- The front of a floor-cleaning robot rides on this roller, which trails behind a swivel.
- Datum: the roller's axle, 12 mm above the floor.
- Axle: a fixed stainless pin, 3 mm in diameter. The owner pulls it out to clear hair.
- Fork: cheeks with inner faces 18.6 apart; the swivel pin's head lies 12.2 above the axle, centred 7 ahead of it.
- Load: up to 35 N, the whole loaded robot, for a moment after a sill; 0.3 m/s, which is about 240 rpm.
- It must swivel easily and leave no marks on hard floors. Water, grit and hair are usual.
- 60,000 a year.

The roller must run on a bare steel pin with water and grit about, so I choose acetal, which needs no grease and takes up little water. It is injection moulded.

It is barrel-shaped: 24 mm across in the middle and 19.6 mm at the ends. On a hard floor it touches near its middle, so it turns on the spot with little scrubbing. Its 18 mm width leaves 0.3 mm beside each cheek.

The mould parts at the largest diameter, and both sides are hollowed between hub and rim. A 2 mm web in the middle joins them, which avoids a thick block that would sink. The bore is 3.08 mm at the web and opens by 0.2 mm toward each end. That is the draft for two core pins, and it puts the load under the web. Even if only the middle 6 mm carries, 35 N is 35 / (3 × 6) = 1.9 MPa.

The model, in build123d:

```python
"""Caster roller, drawn on end: the axle, level in use, is the z axis here, and the origin is the middle of the roller."""

from build123d import *

CASTER_ROLLER = 24
CASTER_W = 18
CASTER_AXLE = (3, 24)

r, end, eye = CASTER_ROLLER / 2, CASTER_W / 2, CASTER_AXLE[0] / 2 + 0.04
with BuildPart() as p:
    with BuildSketch(Plane.XZ):
        with BuildLine():
            ThreePointArc((r - 2.2, -end), (r, 0), (r - 2.2, end))
            Polyline((r - 2.2, end), (r - 3.4, end), (r - 3.6, 1), (3.4, 1), (3.2, end), (eye + 0.1, end), (eye, 0), (eye + 0.1, -end), (3.2, -end), (3.4, -1), (r - 3.6, -1), (r - 3.4, -end), (r - 2.2, -end))
        make_face()
    revolve(axis=Axis.Z)

result = p.part
```
